A relief valve's disc slides on this tube, which also carries a clamp nut's force down an M12 stud. Heights are from the top of the steel plate that it is fixed into for good.

- Plate: 8 mm thick, hole 19.4 mm.
- Stop nuts on the stud, top face at -12.8 mm: the tube must land on them.
- Stud end at 71.5 mm. A cap nut with at least 10 mm of thread presses a 19 mm sealing washer, 1.5 mm thick, on the tube with 10.4 kN.
- Disc: bore 22 mm, with a 1.5 mm lead-in at its lower end. It covers 3 to 25 mm when shut and 11 to 33 mm when open. An 18 x 2 O-ring must seal it throughout.
- Spring retainer: bore 22 mm, top at 53 mm, held by a DIN 471 circlip 22 x 1.2 against 240 N.
- Oily air, 5 to 80 °C; 300 a year.

I turn the guide from S235 bar, because it must weld to the plate, and zinc plate it afterwards.

The sliding part is 21.8 mm across, 0.2 mm under the disc's bore, and rises to 59 mm. That leaves 11 mm of stud for the cap nut above its washer. The bore is 13 mm for the M12 stud. Below, a 19.0 mm spigot passes the plate and ends at -12.8 mm on the stop nuts, while the shoulder rests on the plate.

The O-ring groove lies at 16 to 18.7 mm, inside the disc's bore in both end positions. Its floor is 18.5 mm across, which squeezes the 2 mm cord by 0.25 mm. The circlip groove is 21 mm across and 1.3 mm wide.

The clamp force stresses the chamfered tail most, 18 mm outside: 10,400 N / 122 mm² = 85 MPa, well below yield.

The part in CadQuery (millimetres):

```python
"""Valve guide. Guides the relief disc, and passes the clamp nut's force to the plate and the stop nuts."""

import cadquery as cq

FIT_UP = 0.4  # play on the diameter between the spigot and the plate's hole
BREAK = 0.5  # chamfer on turned edges
INLET_L = 285  # a pipe far below the plate; it sets the level in the whole product, and cancels out here
FLANGE_T = 10
SOCKET_DEPTH = 3
STUD_HOLE = 13
CART_L = 400
SEAL_T = 8
SEAL_GAP = 6.4
TOP_T = 8
GUIDE_BORE, GUIDE_PLAY, GUIDE_H, GUIDE_HOLE = 22, 0.2, 59, 19.4
DISC_T = 5
HUB_D = 28
FACE_T = 3
GLAND_D, GLAND_W, GLAND_Z = 18.5, 2.7, 16
RETAINER_T = 3
CLIP_D, CLIP_T, CLIP_GROOVE, CLIP_SLOT = 27, 1.2, 21, 1.3  # DIN 471, 22 x 1.2
SPRING_L = 42
GUIDE_D = GUIDE_BORE - GUIDE_PLAY
GUIDE_TAIL = TOP_T + 2 * SEAL_GAP - SEAL_T  # from the plate's top down to the stop nuts
SEAT_Z = FLANGE_T - SOCKET_DEPTH + INLET_L
CART_Z = SEAT_Z + SEAL_GAP
TOP_Z = CART_Z + CART_L + SEAL_GAP
VALVE_Z = TOP_Z + TOP_T
SPRING_Z = VALVE_Z + FACE_T + DISC_T
CLIP_Z = SPRING_Z + SPRING_L + RETAINER_T


def ring(outside, bore, height):
    """A ring or tube standing on z = 0."""
    return cq.Workplane("XY").circle(outside / 2).circle(bore / 2).extrude(height)


result = (
    cq.Workplane("XY")
    .circle(GUIDE_D / 2)
    .extrude(GUIDE_H)
    .faces("<Z")
    .workplane()
    .circle((GUIDE_HOLE - FIT_UP) / 2)
    .extrude(GUIDE_TAIL)
    .faces("<Z or >Z")
    .edges()
    .chamfer(BREAK)
    .faces("<Z")
    .workplane()
    .hole(STUD_HOLE)
    .cut(ring(CLIP_D, CLIP_GROOVE, CLIP_SLOT).translate((0, 0, CLIP_Z - VALVE_Z + CLIP_T - CLIP_SLOT)))
    .cut(ring(HUB_D, GLAND_D, GLAND_W).translate((0, 0, GLAND_Z)))
)
```
